A seat bracket on a walking trainer has a vertical plate with a horizontal beam standing out from it. The beam droops under a seated 100 kg patient unless something ties it back to the plate. Please design that tie.

Measure from the corner where the beam's top face meets the plate. The tie's centre line meets the plate 89.5 mm up and the beam's top 201 mm out, which is a slope of 24°. The beam is 35 mm wide. The plate offers a flat land from 67 to 111 mm up, and bolt ends come through it 29 mm either side of the middle. A 10 mm hole goes through the plate where the tie's centre line meets it, to vent a hollow tie during welding.

Worst load is a pull of about 5 kN along the tie, with some bending at its ends. It is used indoors. Quantity: 200 a year.

A pull of 5 kN alone would need only a flat bar, but the ends also bend, so I choose a closed section: square tube 30 × 30 × 1.5 in S235. Its area is about 167 mm², so the pull gives 30 MPa and leaves most of the strength for bending.

The 30 mm width leaves 2.5 mm of the beam's rounded edge on each side for a weld, and it stays well inside the bolt ends.

Both ends are plain mitres, so the tube sits flat on plate and beam. The welds close it at both ends, but the plate's hole opens into it and vents it, so the tube needs no hole of its own. The upper cut is 33 mm tall and fits the 44 mm land. The lower one lies only 24° off the tube's axis, which makes it 30 / sin 24° = 74 mm long and gives a long weld where the beam is held. That cut is too flat for the saw and is finished on the mill. The centre line is 220 mm long.

CAD program (build123d, mm):

```python
"""Seat strut. The origin is where its centre line meets the plate; x runs down the tube to the beam, z points away from the beam.
GUARD_Z[1] and SEAT_Z are the heights of that origin and of the beam's middle above the floor."""

from math import cos, radians, sin
from build123d import *

BEAM_TUBE = (35, 35, 2)
STRUT_TUBE = (30, 30, 1.5)
GUARD_Z = (540, 662)
SEAT_Z = 555
STRUT_SLOPE = 24
CUT = Mode.SUBTRACT


def corner(stock):
    return min(1.5 * stock[2], 4)


def box_section(stock, turned=False):
    w, h, wall = stock
    with BuildSketch() as section:
        RectangleRounded(w, h, corner(stock), rotation=90 * turned)
        RectangleRounded(w - 2 * wall, h - 2 * wall, corner(stock) - wall, rotation=90 * turned, mode=CUT)
    return section.sketch


STRUT_L = (GUARD_Z[1] - SEAT_Z - BEAM_TUBE[1] / 2) / sin(radians(STRUT_SLOPE))

with BuildPart() as piece:
    extrude(Plane.YZ.offset(-20) * box_section(STRUT_TUBE), STRUT_L + 70)
    split(bisect_by=Plane((0, 0, 0), z_dir=(cos(radians(STRUT_SLOPE)), 0, sin(radians(STRUT_SLOPE)))))
    split(bisect_by=Plane((STRUT_L, 0, 0), z_dir=(-sin(radians(STRUT_SLOPE)), 0, cos(radians(STRUT_SLOPE)))))

result = piece.part
```
